The rear of a robot vacuum's dirt bin is a removable frame that holds the filter. Datum: the underside of the bin's floor, at the middle of its rear rim; x to the robot's left, y rearward, z up, mm.
- Bin mouth: x ±98, z 0 to 52.8, corners of radius 4, walls 1.8.
- Its floor has windows at x ±50, 16.6 wide, y −5 to −2.1, for holding the frame.
- A latch 36 wide is fixed on the frame's top, centred on x 0. Its plate lies at z 53.8 to 55.2 and hooks over a ridge 0.9 high on the bin's top.
- Pleated filter: 190.4 x 47.2, 9 deep, at y 3 to 12; its felt edge wants a squeeze of 0.4.
- Air leaves through a duct opening, x −66 to 46, z 4 to 12.5, whose 3 mm foam seal is to be squeezed to 2 against y 18. The bin drops in from above.
- Suction up to 3,000 Pa with the filter clogged.

With the filter clogged, 3,000 Pa on 0.190 x 0.047 m pushes it back with 27 N. If it lay on the rear wall, air would pass only at the outlet. Six ribs, 1.5 mm deep, hold it off, so air from the upper part runs down behind it.

The frame carries on the bin's outline for 16 mm, which puts its 2.5 mm rear wall at the seal. A chamfer of 1.3 mm round that wall leads in past the foam as the bin drops.

A spigot enters the bin by 5.5 mm. Two hooks on it catch in the floor's windows, so the frame is tilted in at the bottom and latched at the top. Two short walls on top flank the latch.

The frame is ABS, injection moulded and drawn along its depth; a slide forms the backs of the hooks. The inside is slightly smaller than the filter and squeezes its felt edge.

CAD program (build123d, mm):

```python
"""Filter frame. The brief's datum lies at y 78, z 24.5 here; the axes point the same way."""

import math
from build123d import *

WALL = 2.5
DRAFT = 0.6
ROOT_BLEND = 0.6
DECK = 22
FLOOR = DECK + WALL
BARB = 0.8
BIN_X, BIN_Y, BIN_TOP, BIN_WALL, FRAME_BACK, LATCH_W = 98, (7.6, 78), 77.3, 1.8, 94, 36
OUTLET_X = (-66, 46)
OUTLET_Z = (28.5, 37)
FILTER_Y = (81, 90)


def closed(corners):
    """A wire from corners given as (start, middle, end) of their arcs; a sharp corner has no middle."""
    edges = []
    for (a, middle, b), (following, _, _) in zip(corners, corners[1:] + corners[:1]):
        edges += [Edge.make_three_point_arc(a, middle, b)] if middle else []
        edges += [Edge.make_line(b, following)] if (b - following).length > 1e-6 else []
    return Wire(edges)


def polygon(*points, r=0):
    """Corners (x, y) or (x, y, radius)."""
    if sum(a[0] * b[1] - a[1] * b[0] for a, b in zip(points, points[1:] + points[:1])) < 0:
        points = points[::-1]

    def outline(grow=0):
        corners = []
        for a, b, c in zip(points[-1:] + points, points, points[1:] + points[:1]):
            u, v = (Vector(*b[:2]) - Vector(*a[:2])).normalized(), (Vector(*c[:2]) - Vector(*b[:2])).normalized()
            out, way = Vector(u.Y + v.Y, -u.X - v.X) / (1 + u.dot(v)), math.copysign(1, u.cross(v).Z)
            at, radius = Vector(*b[:2]) + out * grow, b[2] if len(b) > 2 else r
            radius = max(radius + way * grow, 0.2) if radius else 0
            leg, centre = radius * abs(u.cross(v).Z) / (1 + u.dot(v)), at - out * way * radius
            corners.append((at - u * leg, centre + out.normalized() * way * radius if radius else None, at + v * leg))
        return closed(corners)
    return outline


def rect(xs, ys, r=0):
    return polygon((xs[0], ys[0]), (xs[1], ys[0]), (xs[1], ys[1]), (xs[0], ys[1]), r=r)


ALONG_Y = Plane(origin=(0, 0, 0), x_dir=(0, 0, 1), z_dir=(0, 1, 0))  # its x is the robot's z, its y the robot's x


def prism(outline, z0, z1, grow=0, draft=DRAFT, on=Plane.XY, crown=0):
    """The outline at z0, run to z1 and narrowing by the draft; a negative draft widens it. Crown is the radius of its edge at z1."""
    if crown:
        solid = prism(outline, z0, z1, grow, draft, on)
        return solid.fillet(crown, solid.edges().group_by(Axis(on.origin, on.z_dir * (z1 - z0)))[-1])
    start = on.offset(z0).from_local_coords(outline(grow))
    if not draft:
        return Solid.extrude(Face(start), on.z_dir * (z1 - z0))
    return Solid.make_loft([start, on.offset(z1).from_local_coords(outline(grow - abs(z1 - z0) * math.tan(math.radians(draft))))], ruled=True)


def pad(outlines, *args, mode=Mode.ADD, **words):
    """Adds one prism, or one for each outline of a list, to the part being built."""
    add([prism(o, *args, **words) for o in (outlines if isinstance(outlines, list) else [outlines])], mode=mode)


def pocket(outlines, *args, **words):
    pad(outlines, *args, mode=Mode.SUBTRACT, **words)


def across(xs, zs, r=0):
    """An outline for features that run along y."""
    return rect(zs, xs, r)


BIN = across((-BIN_X, BIN_X), (FLOOR, BIN_TOP), 4)
RIDGE = 0.9
SPIGOT_Y, HOOK_Y, HOOK_W = BIN_Y[1] - 5.5, BIN_Y[1] - 2.2, 16  # the frame hooks into the bin's floor and is latched at the top
FRAME_IN, OUTLET, LATCH_Z = BIN_WALL + 1.3, across(OUTLET_X, OUTLET_Z, 2), BIN_TOP + RIDGE + 0.1

with BuildPart() as frame:
    pad(BIN, BIN_Y[1], FRAME_BACK, on=ALONG_Y)
    chamfer(frame.faces().sort_by(Axis.Y)[-1].edges(), 1.3)  # leads in past the outlet's seal
    pad(BIN, BIN_Y[1], SPIGOT_Y, grow=-BIN_WALL - 0.1, on=ALONG_Y)
    root, tip = FLOOR + BIN_WALL + 0.4, FLOOR + BIN_WALL - BARB
    for x in (-50, 50):
        pad(polygon((HOOK_Y, root), (HOOK_Y, tip), (HOOK_Y - 0.6, tip), (SPIGOT_Y + 0.2, root)), x - HOOK_W / 2, x + HOOK_W / 2, draft=0, on=Plane.YZ)
    pad([across((x - 1, x + 1), (BIN_TOP - 1, LATCH_Z + 1.4)) for x in (-LATCH_W / 2 - 1.5, LATCH_W / 2 + 1.5)], BIN_Y[1], FRAME_BACK - 2, on=ALONG_Y)
    pocket(BIN, SPIGOT_Y, FRAME_BACK - WALL, grow=-FRAME_IN, on=ALONG_Y, crown=ROOT_BLEND)
    pad([across((x - 0.7, x + 0.7), (OUTLET_Z[1] + 2, BIN_TOP - 2)) for x in range(-80, 81, 32)], FILTER_Y[1], FRAME_BACK - WALL, draft=0, on=ALONG_Y)
    pocket(OUTLET, FRAME_BACK - WALL, FRAME_BACK, draft=0, on=ALONG_Y)

result = frame.part
```
